Cover for the electronics of a transport robot, 150 a year. Datum: floor under the drive axle; x across, y rearward, z up.

It continues the skirt below, which ends at z 212. The outline is 660 × 910 mm, with R110 corners and ends bowed at R300.

- Four M6 pillars at (±190, ±190), tops at z 259, carry it.
- Four 20 mm deck posts rise to z 266 at (±222, −152) and (±222, 350); each may stand 3 mm off.
- The load deck's flange hangs down to z 270. The cover bears no load from it.
- A column 180 mm wide, leaning back 5°, stands at the front; its rear face is at y −389.5 at z 262.
- Two lights of 10 mm acrylic sheet, which varies in thickness, wrap the front corners at mid-height z 231, from 10° round the corner to 2° into the bow.

It must come off rearward with the column in place. Dust and knocks, indoors.

A shallow shell of this size, 150 times a year, suits thermoforming: one simple tool, against a very large mould for injection. I take 4 mm ABS sheet, which is tough and draws down to about 3.3 mm.

The tool is raised, so the walls lean in by 3° for release and the shoulder is rounded to R18. The shell starts 1 mm above the skirt and ends at z 262.3, which leaves 7.7 mm below the deck's flange.

A router then trims it. The column's notch is 184 mm wide and open to the front, with 2 mm of gap along the column's faces. With the deck off, the cover lifts 10 mm to clear the posts, slides back 100 mm, and rises 50 mm more, so that its front wall passes over pillars and posts. The notch's corners are routed to R3 with a 6 mm cutter, which leaves 1.6 mm to the column's square edges. As the column leans back, a straight lift of 10 mm brings the notch 0.9 mm nearer to its rear face, and still leaves 0.9 mm at the corners. R5.5 corners would leave only 0.55 mm, and the lift would close that. The post holes are 28 mm: 4 mm round each post, for its 3 mm of error. The pillar holes are 9 mm.

The light slots are 11 mm high. They accept extruded sheet at its thickest, 10.5 mm, and leave room for adhesive above and below it.

The part in FreeCAD (millimetres):

```python
"""Top cover."""

import math
import FreeCAD as App
import Part
from FreeCAD import Vector


def sin(degrees):
    return math.sin(math.radians(degrees))


def cos(degrees):
    return math.cos(math.radians(degrees))


def tan(degrees):
    return sin(degrees) / cos(degrees)


def four(x, y):
    return [(x, -y), (-x, -y), (x, y), (-x, y)]


SIDES = (1, -1)  # left, right
CLEAR = {3: 3.4, 4: 4.5, 5: 5.5, 6: 6.6, 8: 9}  # ISO 273 clearance holes
HALF_W, HALF_L = 330, 455
END_FLAT, BOW_R, BOW, CORNER_R = 145, 300, 20, 110
LINK = (HALF_W - END_FLAT - BOW_R * sin(BOW) - CORNER_R * (1 - sin(BOW))) / cos(BOW)
SIDE_FLAT = HALF_L - BOW_R * (1 - cos(BOW)) - LINK * sin(BOW) - CORNER_R * cos(BOW)
SKIRT_TOP = 212
SKIRT_SEAM = 1
COVER_T, COVER_DRAFT, COVER_R = 3.3, 3, 18
COVER_GAP, COVER_NOTCH_R = 2, 3  # round the column; R5.5 would catch its square edges as the cover lifts
LIGHT_Z = 231
LIGHT_FROM, LIGHT_TO = 10, 18  # degrees before the side, and before the flat end
LIGHT_END_R = 16
LIGHT_DEEP = 7
LENS_SLOT = 11  # takes the thickest sheet, and leaves a joint of MS polymer above and below the lens
FRAME_TOP = 197
BULK_Y = 170
FLANGE_Y = BULK_Y + 20  # the pillars' distance from the axle
CASTOR_X = 222
CASTOR_Y = 350
POST_D = 20
FRONT_POST_Y = 18 - BULK_Y
POSTS = [(s * CASTOR_X, y) for y in (FRONT_POST_Y, CASTOR_Y) for s in SIDES]
PLATE_T = 8  # each of the two plates under the column
SHELF_T = 2
SHELF_TOP = FRAME_TOP + SHELF_T
PILLAR_X, PILLAR_H = 190, 60
COVER_TOP = SHELF_TOP + PILLAR_H + COVER_T
COLUMN_Y, COLUMN_Z, LEAN = -452, FRAME_TOP + 2 * PLATE_T, 5
COLUMN_HALF = 90
COLUMN_D = 58


def walk(start, heading, moves, left=0.0):
    """Edges along straights and (radius, degrees to the left), shifted to the left; and the end with its heading."""
    at, edges = Vector(*start) + Vector(-sin(heading), cos(heading), 0) * left, []
    for move in moves:
        if isinstance(move, tuple):
            radius = math.copysign(move[0], move[1]) - left
            centre = at + Vector(-sin(heading), cos(heading), 0) * radius
            middle, end = (centre + Vector(sin(heading + a), -cos(heading + a), 0) * radius for a in (move[1] / 2, move[1]))
            edges.append(Part.Arc(at, middle, end).toShape())
            heading += move[1]
        else:
            end = at + Vector(cos(heading), sin(heading), 0) * move
            edges.append(Part.LineSegment(at, end).toShape())
        at = end
    return edges, at, heading


def corner_moves(before_side=0):
    return [(CORNER_R, 90 - BOW - before_side), LINK, (BOW_R, BOW)]


def corner_start(before_side):
    return -HALF_W + CORNER_R * (1 - cos(before_side)), -SIDE_FLAT - CORNER_R * sin(before_side)


PLAN_MOVES = [*corner_moves(), 2 * END_FLAT, *corner_moves()[::-1], 2 * SIDE_FLAT] * 2


def plan(inset, z):
    """The base seen from above, at the height z."""
    face = Part.Face(Part.Wire(walk(corner_start(0), -90, PLAN_MOVES, inset)[0]))
    return face.translated(Vector(0, 0, z))


LIGHT_WALK = corner_start(LIGHT_FROM), LIGHT_FROM - 90, [*corner_moves(LIGHT_FROM)[:2], (BOW_R, BOW - LIGHT_TO)]


def light_window():
    """The round-ended window of one light, seen from above."""
    line, r = LIGHT_DEEP - LIGHT_END_R, LIGHT_END_R
    start, heading, _ = LIGHT_WALK
    first = Vector(*start) + Vector(-sin(heading), cos(heading), 0) * line
    _, last, end_heading = walk(*LIGHT_WALK, line)

    def round_end(centre, towards):
        a, b, c = (centre + Vector(cos(towards + turn), sin(towards + turn), 0) * r for turn in (-90, 0, 90))
        return Part.Arc(a, b, c).toShape()

    near, far = (walk(*LIGHT_WALK, left)[0] for left in (line - r, line + r))
    return Part.Face(Part.Wire([*near, round_end(last, end_heading), *far[::-1], round_end(first, heading + 180)]))


def holes(places, d):
    """Round holes through the top of the cover."""
    return [Part.makeCylinder(d / 2, COVER_T, Vector(x, y, COVER_TOP - COVER_T)) for x, y in places]


def dome(wall, low):
    """The top cover's outside, or with a wall its inside, from the height low up."""
    top, r = COVER_TOP - wall, COVER_R - wall
    low_inset = wall + (low - SKIRT_TOP) * tan(COVER_DRAFT)
    # centre of the rounding between the drafted side and the top
    round_z = top - r
    round_inset = wall + (round_z - SKIRT_TOP) * tan(COVER_DRAFT) + r / cos(COVER_DRAFT)
    section = [(low_inset, low)]
    for angle in (COVER_DRAFT, (COVER_DRAFT + 90) / 2, 90):
        section.append((round_inset - r * cos(angle), round_z + r * sin(angle)))

    faces = [plan(low_inset, low), plan(round_inset, top)]
    at, heading = Vector(*corner_start(0)), -90
    for move in PLAN_MOVES:
        inward = Vector(-sin(heading), cos(heading), 0)
        a, b, c, d = (at + inward * inset + Vector(0, 0, z) for inset, z in section)
        profile = Part.Wire([Part.LineSegment(a, b).toShape(), Part.Arc(b, c, d).toShape()])
        if isinstance(move, tuple):
            side = profile.revolve(at + inward * move[0], Vector(0, 0, 1), move[1])
        else:
            side = profile.extrude(Vector(cos(heading), sin(heading), 0) * move)
        faces += side.Faces
        _, at, heading = walk(at, heading, [move])
    return Part.makeSolid(Part.makeShell(faces))


NOTCH_HALF = COLUMN_HALF + COVER_GAP
NOTCH_BACK = COLUMN_Y + (COLUMN_D + (COVER_TOP - COLUMN_Z) * sin(LEAN)) / cos(LEAN) + COVER_GAP
POST_HOLE = POST_D + 8  # a welded post may stand 3 off its place

cover = dome(0, SKIRT_TOP + SKIRT_SEAM).cut(dome(COVER_T, SKIRT_TOP - 10))

notch = Part.makeBox(
    2 * NOTCH_HALF,
    2 * (NOTCH_BACK + HALF_L),
    COVER_TOP - SKIRT_TOP,
    Vector(-NOTCH_HALF, -2 * HALF_L - NOTCH_BACK, SKIRT_TOP),
)
notch = notch.makeFillet(COVER_NOTCH_R, [e for e in notch.Edges if e.BoundBox.ZLength > 1])
cover = cover.cut(notch)

for hole in holes(POSTS, POST_HOLE) + holes(four(PILLAR_X, FLANGE_Y), CLEAR[8]):
    cover = cover.cut(hole)

light = light_window().translated(Vector(0, 0, LIGHT_Z - LENS_SLOT / 2)).extrude(Vector(0, 0, LENS_SLOT))
for window in (light, light.mirror(Vector(0, 0, 0), Vector(1, 0, 0))):
    cover = cover.cut(window)

result = cover
Part.show(result)
```
